Under a wide satin sleeve, a robot's forearm should look and feel like a slim woman's arm. Two of these parts enclose the metal of each forearm, one from the front and one from behind.

- The core is a straight steel tube, 16 mm thick, from 32 to 198 mm below the elbow's pivot.
- The elbow's round metal head, 27 mm in radius, must stay free to turn.
- Below 198 mm the wrist joint begins and must stay clear too.
- The forearm should be no more than 65 mm thick anywhere and taper to the wrist.
- Visitors may squeeze it; otherwise it bears nothing.
- Needed: 400 a year, for left and right arms alike.

Softness and low weight call for foam, moulded in a lidded mould. At 400 a year the best saving is to need only one mould. The forearm's sections are therefore plain ellipses, the same left and right and front and back, so one half shape serves all four places.

The half parts at its widest plane. From there the surface only falls away, so it lifts out of the mould without undercuts.

It runs from 36 to 198 mm below the pivot. That leaves 9 mm to the elbow's head and ends flush with the tube. The whole arm is at most about 56 mm deep and 54 mm wide, 62 mm below the elbow, and narrows to 36 × 30 mm at the wrist.

A half-round bed for a 16.1 mm rod leaves a film of glue round the tube. The thinnest foam, beside the tube at the wrist, is 7 mm.

The model, in build123d:

```python
"""Forearm pad."""

import math
from bisect import bisect
from itertools import accumulate
from build123d import *

GLUE_GAP = 0.1
FOREARM = 220
ARM_D = 16
LUG_STEM = 32
FOREARM_PAD_ROWS = [(-198, 15, 18), (-170, 18, 22), (-110, 25, 28), (-62, 27, 28), (-36, 18, 18)]


def between(rows, at):
    """The row at a place, on curves that pass through the given rows and never overshoot them."""
    k = min(max(bisect([r[0] for r in rows], at) - 1, 0), len(rows) - 2)
    h = rows[k + 1][0] - rows[k][0]
    t = min(max((at - rows[k][0]) / h, 0), 1)

    def rate(j, i):
        j = min(max(j, 0), len(rows) - 2)
        return (rows[j + 1][i] - rows[j][i]) / (rows[j + 1][0] - rows[j][0])

    def slope(j, i):
        p, q = rate(j - 1, i), rate(j, i)
        return 2 * p * q / (p + q) if p * q > 0 else 0

    return [(1 + 2 * t) * (1 - t) ** 2 * rows[k][i] + t * (1 - t) ** 2 * h * slope(k, i) + t * t * (3 - 2 * t) * rows[k + 1][i] + t * t * (t - 1) * h * slope(k + 1, i)
            for i in range(1, len(rows[0]))]


def stations(rows, step, low=None, high=None):
    """Places of a body's sections, evenly spaced along its surface: a loft through uneven ones bulges."""
    low, high = rows[0][0] if low is None else low, rows[-1][0] if high is None else high
    fine = [(at, *between(rows, at)) for at in (low + (high - low) * k / 300 for k in range(301))]
    run = [0, *accumulate(math.hypot(b[0] - a[0], 0.7 * max(abs(v - u) for u, v in zip(a[1:], b[1:]))) for a, b in zip(fine, fine[1:]))]
    count, places = round(run[-1] / step), [(s, row[0]) for s, row in zip(run, fine)]
    return [between(places, run[-1] * k / count)[0] for k in range(count + 1)]


def turns(count):
    """Degrees from the front, once round from the middle of the back."""
    return [360 * k / count - 180 for k in range(count)]


def oval(angle, x0, x1, y0, y1, n, mid):
    """The point of a superellipse that is widest at y = mid, so many degrees from its front."""
    s, c = math.sin(math.radians(angle)), math.cos(math.radians(angle))
    r = (abs(s) ** n + abs(c) ** n) ** (-1 / n)
    return (x0 + x1) / 2 + (x1 - x0) / 2 * r * s, mid - (mid - y0 if c > 0 else y1 - mid) * r * c


def lofted(rings, grow=0.0, past=0.0, closed=False, axis=Vector(0, 0, 1)):
    """A smooth solid through rings of points, grown along its normals. Its flat ends move out by past, or grow too if they are closed."""
    wires, last = [], len(rings) - 1
    for j, ring in enumerate(rings):
        points = []
        for i, p in enumerate(ring):
            normal = (ring[(i + 1) % len(ring)] - ring[i - 1]).cross(rings[min(j + 1, last)][i] - rings[max(j - 1, 0)][i]).normalized()
            across = normal - axis * normal.dot(axis)
            shift = normal * grow if closed else across * grow / max(across.length**2, 0.08)
            if j in (0, last):
                shift += axis * ((grow if closed else past) * (1 if j else -1) - shift.dot(axis))
            points.append(p + shift)
        wires.append(Wire([Edge.make_spline(points, periodic=True, parameters=list(range(len(points) + 1)))]))
    return Solid.make_loft(wires)


def upright(rows, heights, angles, mid):
    """Rings of a body that is the same on its left and right."""
    rings = []
    for z in heights:
        half, front, back, n = between(rows, z)
        rings.append([Vector(*oval(a, -half, half, front, back, n, mid), z) for a in angles])
    return rings


def block(x=(-500, 500), y=(-500, 500), z=(-500, 2000)):
    return Solid.make_box(x[1] - x[0], y[1] - y[0], z[1] - z[0], Plane((x[0], y[0], z[0])))


def rod(d, start, end):
    way = Vector(end) - Vector(start)
    return Solid.make_cylinder(d / 2, way.length, Plane(start, z_dir=way))


def pad_form(rows):
    rows = [(z, half, -deep, deep, 2) for z, half, deep in rows]
    return lofted(upright(rows, stations(rows, 10), turns(14), 0))


def forearm_pad_hollows():
    return [rod(ARM_D + GLUE_GAP, (0, 0, -FOREARM + 12), (0, 0, -LUG_STEM + 6))]


form = pad_form(FOREARM_PAD_ROWS)
side = block(y=(-500, 0))
hollows = forearm_pad_hollows()

with BuildPart() as half:
    add(form)
    add(side, mode=Mode.INTERSECT)
    for hollow in hollows:
        add(hollow, mode=Mode.SUBTRACT)

result = half.part
```
